People beside and ahead of a driverless vehicle must see its status at the corner. The light sits on a painted plastic cover; in mm from centre, mid-length and ground, the flank at 300 turns into a corner facet that runs from (300, 322) to (280, 352), both taken at height 25, from where they lean in by 1°. Above a crease at height 150 the facet slopes inward, and runs from (297, 297) to (266, 336) at the flat top at 182; the flank stays within about 1° of upright. Beside the flank, the cover's top ends at 279 from the centre. Two 10 mm square, 0.5 W lamps sit inside the cover, facing outward: one 276 from the centre behind a 16 mm hole at 334 ahead, 138 up, the other at 291 behind a 10 mm hole at 280 ahead, 171 up. A scanner looks out above height 190, so nothing may rise that far. Two per vehicle make 400 a year.

Two lamps have to light one continuous shape that bends round a corner and over a crease. That calls for a solid light guide, not a flat lens. With 400 a year and a back that bends in two directions, printing in clear resin avoids a mould.

One arm runs down the corner, the other back along the flank's top edge and over it onto the flat top, and both follow the cover. The outer face stands 2.5 mm proud, so the top stays under 185 mm. A 0.15 mm gap behind leaves room for adhesive. From just below the crease upward it opens to 0.7 mm, because a formed slope never lies quite where it is drawn.

A stub on each arm, 15.2 and 9.2 mm across, reaches through its hole to the lamp and brings the light in. The upper hole reaches down to height 166, so that arm's lower edge lies at 164 and laps the hole by 2 mm; with its edge at 168, 2 mm of the hole and 1.6 mm of the stub would show below it. The back is frosted to scatter it outward. A groove about 0.9 mm wide and 0.5 mm deep marks where the arms meet.

The part in build123d (millimetres):

```python
"""Right light. A clear light guide, frosted on its back, that lies on the cover's corner; a stub at each of its arms reaches through the cover to a lamp.

The origin lies on the ground under the vehicle's middle. Ahead is -y, and right (+x) is as seen by someone who faces the vehicle's front."""

import functools
import math
from build123d import *

RIGHT = (1, 0, 0)
PLAN = [(140, 440), (207, 421), (280, 352), (300, 322)]  # (x, distance ahead) round one corner of the cover, at height 25
PLAN_TOP = [(134, 415), (196, 398), (266, 336), (297.2, 297)]  # the same at the top of the base's bevel
PLAN_R = 25
SKIRT_Z = 25
CREASE_Z = 150
BASE_TOP = 182
COVER_EDGE = 6
LEAN = 1
LIGHT = [(349, 123), (319, 123), (319, 152), (303, 164), (253, 164), (253, 190), (318, 190), (349, 151)]  # (distance ahead, z) round a corner light; the upper arm laps its feed hole by 2 mm
LIGHT_X, LIGHT_PROUD = 279, 2.5
LIGHT_FEEDS = [(334, 138, 16, 276), (280, 171, 10, 291)]


def outline(points, radius=0):
    """A face inside the points (u, v) or (u, v, corner radius)."""
    marks = []
    for a, b, c in zip(points[-1:] + points[:-1], points, points[1:] + points[:1]):
        r, tip = b[2] if len(b) > 2 else radius, Vector(*b[:2])
        u, v = (Vector(*a[:2]) - tip).normalized(), (Vector(*c[:2]) - tip).normalized()
        half = math.radians(u.get_angle(v)) / 2
        reach = r / math.tan(half)
        marks.append((tip + u * reach, tip + (u + v).normalized() * (r / math.sin(half) - r), tip + v * reach) if r else (tip, tip))
    edges = []
    for mark, following in zip(marks, marks[1:] + marks[:1]):
        if len(mark) == 3:
            edges.append(Edge.make_three_point_arc(*mark))
        if (following[0] - mark[-1]).length > 1e-6:
            edges.append(Edge.make_line(mark[-1], following[0]))
    face = Face(Wire(edges))
    return face if face.normal_at().Z > 0 else -face


def disc(x, y, d):
    return Pos(x, y) * Face(Wire.make_circle(d / 2))


def inset(points, by, closed=True):
    """The points moved to the left of their path (inward, if it runs anticlockwise), by one distance or by one for each leg."""
    count, shifted = len(points), []
    for k, p in enumerate(points):
        legs = [(k - 1) % count] * (closed or k > 0) + [k] * (closed or k + 1 < count)
        normals = [Vector(points[i][1] - points[(i + 1) % count][1], points[(i + 1) % count][0] - points[i][0]).normalized() for i in legs]
        (n, a), (m, b) = ((normals[end], by[legs[end]] if isinstance(by, list) else by) for end in (0, -1))
        cosine = n.dot(m)
        shift = n * a if cosine > 0.99999 else (n * (a - b * cosine) + m * (b - a * cosine)) / (1 - cosine**2)
        shifted.append((p[0] + shift.X, p[1] + shift.Y))
    return shifted


def whole(quarter):
    """A plan from one of its corners, anticlockwise from the front right."""
    right = [(x, -y) for x, y in quarter] + quarter[::-1]
    return right + [(-x, -y) for x, y in right]


def plan(quarter, by=0, radius=PLAN_R):
    return outline(inset(whole(quarter), by), radius - by)


def lean_at(z):
    return (z - SKIRT_Z) * math.tan(math.radians(LEAN))


@functools.cache
def cover_body(by):
    """The base's skin, moved in by so much."""
    crease, crown = inset(whole(PLAN), lean_at(CREASE_Z)), whole(PLAN_TOP)
    sides = zip(crease, crease[1:] + crease[:1], crown, crown[1:] + crown[:1])
    runs = [(Vector(b) - Vector(a)).normalized().cross(Vector(c) + Vector(d) - Vector(a) - Vector(b)).Z / 2 for a, b, c, d in sides]
    bevels = [math.atan2(run, BASE_TOP - CREASE_Z) for run in runs]
    rows = [(SKIRT_Z - 10, by + lean_at(SKIRT_Z - 10)), (CREASE_Z - by * math.tan(max(bevels) / 2), by + lean_at(CREASE_Z))]
    wires = [plan(PLAN, inward).outer_wire().moved(Pos(0, 0, z)) for z, inward in rows]
    top = outline(inset(crown, [by * (1 / math.cos(b) - math.tan(b)) for b in bevels]), PLAN_R - by)
    with BuildPart() as body:
        add(Solid.make_loft([*wires, top.outer_wire().moved(Pos(0, 0, BASE_TOP - by))], ruled=True))
        fillet(body.faces().sort_by(Axis.Z)[-1].edges(), COVER_EDGE - by)
    return body.part


with BuildPart() as stubs:
    for y, z, d, x in LIGHT_FEEDS:
        extrude(Plane.YZ.offset(x) * disc(-y, z, d - 0.8), 40, dir=RIGHT)
    add(cover_body(-LIGHT_PROUD / 2), mode=Mode.INTERSECT)
relief = cover_body(-0.7).split(Plane.XY.offset(CREASE_Z - 6))  # room for a formed slope that lies off its drawn place
with BuildPart() as mitre:  # the seam where its two arms meet
    (y0, z0), (y1, z1) = LIGHT[3], LIGHT[6]
    extrude(Plane.YZ.offset(LIGHT_X - 1) * outline([(-y0 - 0.5, z0), (0.5 - y0, z0), (0.5 - y1, z1), (-y1 - 0.5, z1)]), 40, dir=RIGHT)
    add(cover_body(0.5 - LIGHT_PROUD), mode=Mode.SUBTRACT)
with BuildPart() as light:
    extrude(Plane.YZ.offset(LIGHT_X) * outline([(-y, z) for y, z in LIGHT], 2), 40, dir=RIGHT)
    add(cover_body(-LIGHT_PROUD), mode=Mode.INTERSECT)
    add([cover_body(-0.15), relief, mitre.part], mode=Mode.SUBTRACT)
    add(stubs.part)

result = light.part
```
